The robot backs into a dock and charges at 48 V through two metal strips in its tail. This part holds the strips and the tail panel on the frame.

Measure x rearward from the wheelbase's middle, z from the floor. Each strip is 116 by 17 by 3 mm, has M4 studs 40 mm either side of the centre line, and must present its outer face at x 395. Their heights are z 197 and 235. The thin tail panel has a slot of 118 by 19 mm for each. On the centre line its outer skin is at x 396 at z 219 and at 392 to 393 beside the strips; 104 mm to the side it lies 2 mm further in. Its inner face is 3 mm deeper.

Two frame flanges end at x 332, top at z 224, with M6 screws from below at x 323, 90 mm either side. The dock presses each strip with 20 N. Rooms are damp. We build 100 robots a year.

The strips must be insulated from each other and from the steel frame, so the bracket itself is the insulator. PA12 does that, and powder printing makes the curved front at 100 a year without a mould.

The body is a slab 208 mm wide and 62 high, about 11 mm thick in the middle. Two raised seats, 116 by 17 mm, pass through the panel's slots with 1 mm to spare all round. They end at x 392, which puts the 3 mm strips at 395. The strips are 21 mm apart.

The back is one flat plane at x 379, so washers and nuts sit square on the studs, which pass through 4.5 mm holes.

Two lands near the ends meet the panel with 0.15 mm for glue. Two arms, 18 mm wide and 8 high with a sloping web below, lie on the frame's flanges. Their 8 mm holes are for melted-in M6 inserts: 7 mm would be 1 mm too tight for the usual one. 5 mm of wall stays on either side. The dock's 40 N is a light load for them.

The part in CadQuery (millimetres):

```python
"""Tail bracket. Bonded to the tail panel and screwed to the frame, here called the tub; it also insulates the charging strips.

Here x runs forward from the wheelbase's middle, so the flat back's x 379 is -379; y runs to the left, z up from the floor."""

import math
import cadquery as cq

SIDES = (-1, 1)  # right, left
CLEAR = {2.5: 2.9, 3: 3.4, 4: 4.5, 5: 5.5, 6: 6.6, 8: 9}  # clearance holes
WALL = 3
SILL_Z, SILL_PLAN = 60, (384, 366, 200, 238, -354, 226, -366, 80, 30)
CREASE_PLAN = (400, 378, 224, 260, -382, 250, -396, 80, 32)
CREST_Z, CREST_PLAN = 540, (366, 340, 166, 207, -323, 203, -334, 45, 25)
CREASE_Z, CREASE_X, CREASE_RUN, CREASE_FALL = 240, -80, 310, 20  # the waist crease arches over its highest point
NOSE_DIP_X, NOSE_DIP_RUN = 300, 100
BOND = 0.15
CONTACT_L = 116
CONTACT_H = 17
CONTACT_X = -392
CONTACT_Z = (197, 235)
CONTACT_STUD_Y = 40
CONTACT_BACK_X = -379
TUB_X = 332
TUB_TOP = 224
FLANGE_Y = 90
SHELL_SCREW_X = 323


def crease_z(x):
    return CREASE_Z - CREASE_FALL * ((x - CREASE_X) / CREASE_RUN) ** 2 - 1.6 * CREASE_FALL * (max(x - NOSE_DIP_X, 0) / NOSE_DIP_RUN) ** 2


def block(x0, x1, y0, y1, z0, z1):
    return cq.Workplane(origin=(x0, y0, z0)).box(x1 - x0, y1 - y0, z1 - z0, centered=False)


def plan_wire(plan, inset, height):
    """One ring of the skin: four long arcs and four corners, lifted to height(x)."""
    nose, fx, fy, waist, rx, ry, tail, front_r, rear_r = plan
    ring = (
        cq.Workplane()
        .moveTo(fx, -fy)
        .threePointArc((nose, 0), (fx, fy))
        .threePointArc((0, waist), (rx, ry))
        .threePointArc((tail, 0), (rx, -ry))
        .threePointArc((0, -waist), (fx, -fy))
        .close()
        .val()
    )
    ring = ring.fillet2D(front_r, [v for v in ring.Vertices() if v.X > 0])
    ring = ring.fillet2D(rear_r, [v for v in ring.Vertices() if v.X < rx + 1e-3])
    if inset:
        ring = ring.offset2D(-inset)[0]

    def around(edge):
        middle = edge.positionAt(0.5)
        return (math.atan2(middle.y, middle.x) + 0.1) % math.tau

    edges = []
    for arc in sorted(ring.Edges(), key=around):
        spots = [arc.positionAt(k / 8) for k in range(9)]
        if spots[0].cross(spots[-1]).z < 0:
            spots.reverse()
        edges.append(cq.Edge.makeSpline([cq.Vector(p.x, p.y, height(p.x)) for p in spots], parameters=list(range(9))))
    return cq.Wire.assembleEdges(edges)


def skin(inset=0):
    """The body as one solid, leaning in above and below the waist crease."""
    rings = [(SILL_PLAN, lambda x: SILL_Z), (CREASE_PLAN, crease_z), (CREST_PLAN, lambda x: CREST_Z)]
    return cq.Workplane(obj=cq.Solid.makeLoft([plan_wire(plan, inset, height) for plan, height in rings], True))


def layer(outer, inner):
    """What lies between two depths under the skin."""
    return skin(outer).cut(skin(inner))


def shell_arms(way, reach):
    """Two arms that lie on the tub's flanges."""
    profile = [(way * x, z) for x, z in ((SHELL_SCREW_X - 10, TUB_TOP), (TUB_X + 2, TUB_TOP), (410, 186), (410, TUB_TOP + 8), (SHELL_SCREW_X - 10, TUB_TOP + 8))]
    right, left = [cq.Workplane("XZ", origin=(0, s * FLANGE_Y, 0)).polyline(profile).close().extrude(9, both=True) for s in SIDES]
    return skin(reach).intersect(right.union(left))


contacts = (
    cq.Workplane("YZ", origin=(CONTACT_X, 0, 0))
    .pushPoints([(0, z) for z in CONTACT_Z])
    .rect(CONTACT_L, CONTACT_H)
    .extrude(CONTACT_BACK_X - CONTACT_X)
    .edges("|X")
    .fillet(3)
)

# Nose and tail are screwed on from below, through the tub's flanges.
shell_inserts = (
    cq.Workplane(origin=(0, 0, TUB_TOP))
    .pushPoints([(-SHELL_SCREW_X, s * FLANGE_Y) for s in SIDES])
    .circle(8 / 2)
    .extrude(8)
)

contact_studs = (
    cq.Workplane("YZ", origin=(CONTACT_BACK_X, 0, 0))
    .pushPoints([(s * CONTACT_STUD_Y, z) for z in CONTACT_Z for s in SIDES])
    .circle(CLEAR[4] / 2)
    .extrude(-20)
)

bracket = (
    skin(6)
    .intersect(block(-420, CONTACT_BACK_X, -104, 104, 184, 246))
    .union(layer(WALL + BOND, 8).intersect(block(-420, -300, -102, -68, 188, 238).union(block(-420, -300, 68, 102, 188, 238))))
    .union(contacts)
    .union(shell_arms(-1, 7))
    .cut(shell_inserts)  # for melted-in M6 inserts
    .cut(contact_studs)
)

result = bracket
```
